A belt conveyor's side rail has to be joined to the legs that stand under it. Heights are from the leg's top.

- Leg: aluminium profile 80 wide, with two upright slots 40 apart in its outer face.
- Rail: 80 high and 40 thick, its underside at +15, its outer face flush with the leg's. Level slots at +35 and +75. The upper one must stay free for sensors.
- All slots take M8 slot nuts.
- Each joint carries 500 N down, and 200 N sideways at the rail's mid-height (+55) when someone leans on the conveyor.
- The rail's height is set during assembly, by a few millimetres.
- Two joints per machine, 24 a year, in a dusty hall.

Since the two faces are flush, a flat plate does the job and nothing needs bending. It is laser-cut from 5 mm S235 and zinc-plated, 80 wide like the leg and 137 high. It ends at +57, below the rail's upper slot.

Six 9 mm holes stand in two columns 40 apart. Two screws at +35 hold the rail. Four at -15 and -60 hold the leg, and the two rows stop the plate from tipping. The leg's slots run upright, so the plate slides to set the height before it is tightened, and needs no slots of its own.

An outward push bends it most at the row at -15: 200 N x 70 mm = 14 N m. With two holes taken out, 62 mm of width is left, so 14,000 / (62 x 5²/6) = 54 MPa. An inward push bends it over the leg's top edge, and there the weight adds to it, since it acts at the rail's middle, 22.5 mm behind the plate's: 200 x 55 + 500 x 22.5 = 22,250 N mm. The plate has its full width there, so 22,250 / (80 x 5²/6) = 67 MPa, and S235 yields at 235. The weight hangs on friction: two screws at 5 kN each hold 0.15 x 10,000 = 1500 N.

The part in CadQuery (millimetres):

```python
"""Leg plate. y is the height above the floor; the leg's top is at y = 655."""

import cadquery as cq

GRID = 40
PLATE_T, LEG_PLATE_Z = 5, (595, 640, 690)
CLEAR = {3: 3.4, 4: 4.5, 5: 5.5, 6: 6.6, 8: 9, 10: 11, 12: 13.5}

LEG_PLATE_HOLES = [(x, z) for x in (-GRID / 2, GRID / 2) for z in LEG_PLATE_Z]

y0, y1 = LEG_PLATE_Z[0] - 20, LEG_PLATE_Z[-1] + 22

plate = (
    cq.Workplane("XY")
    .center(0, (y0 + y1) / 2)
    .rect(2 * GRID, y1 - y0)
    .extrude(PLATE_T)
    .edges("|Z")
    .fillet(3)
)
holes = cq.Workplane("XY").pushPoints(LEG_PLATE_HOLES).circle(CLEAR[8] / 2).extrude(PLATE_T)

result = plate.cut(holes)
```
